The front of a three-jaw gripper is open in the middle, between three jaw guides at 120°. This part closes it against chips, but lets a 4 mm air hose through. Heights in mm from the housing face that it lies on; R from the axis.
- Housing: centring hole 11, from −2.5 down to −7.5; M3 threads at R17.5, midway between the guides.
- Guides: tops at +6.5. The gaps between them are 4.8 wide at R8.9 and widen to 6.6 at R16.3.
- Jaws: inner ends, 11 wide, come in to R6.5, and 0.4 farther under full pressure.
- Hollow rod: 8.5 diameter. Its end moves between +1.5 and −4.8, and up to 0.36 farther each way under full pressure. It must stay inside this part all the way.
- Fingers pass above +6.5.
- No load but knocks from workpieces; coolant mist.
- 500 a year.

The shape is what the guides and jaws leave free: three flats 5.8 mm from the axis, 0.3 mm clear of the jaws at their farthest, and three arms that run out between the guides to the screws. The arms widen from 3.7 to 5.5 mm as the gaps do.

The plate is 6.5 mm thick, flush with the guides. At the screws it drops to 3 mm, so M3 cap heads stay below the top.

A 9 mm hole takes the rod with 0.25 mm a side, which keeps out all but fine chips. The spigot below is 10.94 mm in diameter and 6 mm long. It centres the plate and surrounds the rod's end by 1.2 mm when the rod is back at −4.8. Under full pressure the rod's end goes back to −5.16, which leaves 0.84 mm. A 5.2 mm spigot would leave only 0.04 mm there, which the tolerances on the lengths can use up, so the rod could leave it. The centring hole is deep enough for the 6 mm.

Free-cutting steel stands knocks and mills fast from flat bar, spigot side first. Blackening gives it some protection against rust. The inside corners have 1.6 mm fillets, left by the cutter.

The model, in build123d:

```python
"""Star plate. Closes the middle between the guides; it lies on the body at z = 0."""

from math import asin, cos, degrees, radians, sin, sqrt
from build123d import *

VALLEYS = (60, 180, 300)
EDGE = 0.3  # broken edges
SEAT_Z = 61
FRONT_Z = 63.5
PILOT_D = 11  # centres the star plate
GUIDE_H = 9
TOP_Z = SEAT_Z + GUIDE_H
STAR_HOLE, STAR_FLAT_R, STAR_FLAT_W = 9, 5.8, 12.6
STAR_FILLET = 1.6  # a cutter rounds the sharp inside corners
STAR_SCREW_R, BOSS_D, BOSS_H, STAR_SINK_D = 17.5, 5.5, 3, 6.5
SPIGOT_L, SPIGOT_PLAY = 6, 0.06  # long enough to surround the rod's end under full pressure
STAR_T = TOP_Z - FRONT_Z
SCREW_CLEAR = 3.4
HIGH = (Align.CENTER, Align.CENTER, Align.MAX)


def polar(r, angle, across=0):
    """The point r out along the angle, and across to its left."""
    a = radians(angle)
    return r * cos(a) - across * sin(a), r * sin(a) + across * cos(a)


def star_outline():
    """Three flats that face the jaws, and three arms that widen to the screw bosses."""
    root_x, root_y = polar(STAR_FLAT_R, -60, STAR_FLAT_W / 2)
    reach = sqrt((STAR_SCREW_R - root_x) ** 2 + root_y ** 2)
    flare = degrees(asin(BOSS_D / 2 / reach) - asin(-root_y / reach))
    tip_x, tip_y = STAR_SCREW_R - BOSS_D / 2 * sin(radians(flare)), BOSS_D / 2 * cos(radians(flare))
    arm = [(root_x, root_y), (tip_x, -tip_y), (tip_x, tip_y), (root_x, -root_y)]
    with BuildSketch() as star:
        Polygon(*[polar(x, angle, y) for angle in VALLEYS for x, y in arm], align=None)
        fillet(star.vertices().sort_by_distance((0, 0, 0))[:6], STAR_FILLET)
        with PolarLocations(STAR_SCREW_R, 3, VALLEYS[0]):
            Circle(BOSS_D / 2)
    return star.sketch


outline = star_outline()
with BuildPart() as star:
    extrude(outline, STAR_T)
    Cylinder((PILOT_D - SPIGOT_PLAY) / 2, SPIGOT_L, align=HIGH)
    chamfer(star.edges().group_by(Axis.Z)[0], EDGE)
    Hole(STAR_HOLE / 2)
    with Locations((0, 0, STAR_T)), PolarLocations(STAR_SCREW_R, 3, VALLEYS[0]):
        CounterBoreHole(SCREW_CLEAR / 2, STAR_SINK_D / 2, STAR_T - BOSS_H)

result = star.part
```
